When a robot's rocking axle is pulled away from its frame, with up to 800 N, one ball bearing has to hold it, and this part keeps that bearing from leaving its housing. The housing's flange is 70 mm across with four M4 clearance holes on a 60 mm circle, and flush with it lies the bearing's outer ring, whose bare face runs from 37 to 42 mm in diameter; inside it the seal is set back by 0.3 mm, and the 27 mm inner ring with a 26 mm sleeve on it must stay free to turn. The place is open to splashes, and 40 a year are needed.

Flange and bearing end flush, so a flat ring can lie on both, and laser-cut aluminium sheet is the cheapest way to one. It is tumbled afterwards, because a burr would hold it off the bearing.

The 36 mm opening covers the whole bare face of the outer ring and passes the inner ring with 4.5 mm to spare all round. It reaches 0.5 mm over the seal, which is set back and so isn't rubbed. The outside is 72 mm, and four 4.5 mm holes match the flange.

The thickness is 3 mm. Only the four screws hold the ring, so it bends most across the line midway between them. On each side of that line the bearing pushes with 400 N at a mean distance of 12.6 mm, and two screws hold against it at 21.2 mm. That makes 400 × 8.6 = 3,440 N mm, shared by two sections 18 mm wide, and 6 × 1,720 / (18 × 3²) = 64 MPa, far below what the alloy bears.

The model, in FreeCAD:

```python
"""Bearing retainer."""

import math

import FreeCAD as App
import Part
from FreeCAD import Vector

CLEAR = {3: 3.4, 4: 4.5, 5: 5.5, 6: 6.6, 8: 9}
CUP_PCD = 60
CUP_LIP = 36
RETAINER_D, RETAINER_T = 72, 3  # shuts the cup, which is the bearing's housing, so that the bearing holds the rocking axle lengthwise both ways


def pilot_holes(d, pcd, count, hole, height, start=45):
    """A pilot bore and its bolt circle, as cylinders to cut."""
    holes = [Part.makeCylinder(d / 2, height)]
    for i in range(count):
        a = math.radians(start + i * 360 / count)
        holes.append(Part.makeCylinder(hole / 2, height, Vector(pcd / 2 * math.cos(a), pcd / 2 * math.sin(a), 0)))
    return holes


def make_bearing_retainer():
    # lies on the cup's flange and on the bearing's outer ring
    retainer = Part.makeCylinder(RETAINER_D / 2, RETAINER_T)
    return retainer.cut(pilot_holes(CUP_LIP, CUP_PCD, 4, CLEAR[4], RETAINER_T))


result = make_bearing_retainer()
Part.show(result)
```
